- Holds the buffer that stops a swing table just past its station.
- Datum: the drive box's steel top, on which the post stands.
- Buffer: 50 mm across, with an M8 stud 20 mm long. Its centre lies 47 mm above the datum, to meet the table's lug squarely.
- The turning hub passes 95 mm above the datum.
- Load: an overrun brings about 55 J, taken up in some 6 mm of squeeze. That is a peak of about 17 kN, level, along the buffer's axis.
- Paint mist; the box is painted afterwards.
- 120 a year.

A short piece of 50 by 25 mm flat bar is enough. At 50 mm it is as wide as the buffer, and at 72 mm high it ends level with the buffer's upper edge, so the buffer is backed all over. The hub still passes 23 mm above it.

The blow bends the post across its 25 mm side. 17 kN × 47 mm on 50 × 25² / 6 = 5,200 mm³ gives about 155 MPa at the foot, below the 225 MPa that S235 yields at in this thickness. The next thinner bar, 20 mm, would reach 240 MPa.

S235 welds straight to the box. The post is sawn to length, and its only machining is an M8 thread right through, which takes the whole stud. The thread lies where the bending is slight, about 20 MPa.

The part in OpenSCAD (millimetres):

```openscad
// Buffer post.

$fn = 96;
eps = 0.01;

bar = [50, 25];
h = 72;
buffer_z = 47;
buffer_d = 8;  // M8, tapped through

difference() {
    translate([-bar[0] / 2, -bar[1] / 2, 0])
        cube([bar[0], bar[1], h]);
    translate([0, 0, buffer_z])
        rotate([90, 0, 0])
            cylinder(d = buffer_d, h = bar[1] + 2 * eps, center = true);
}
```
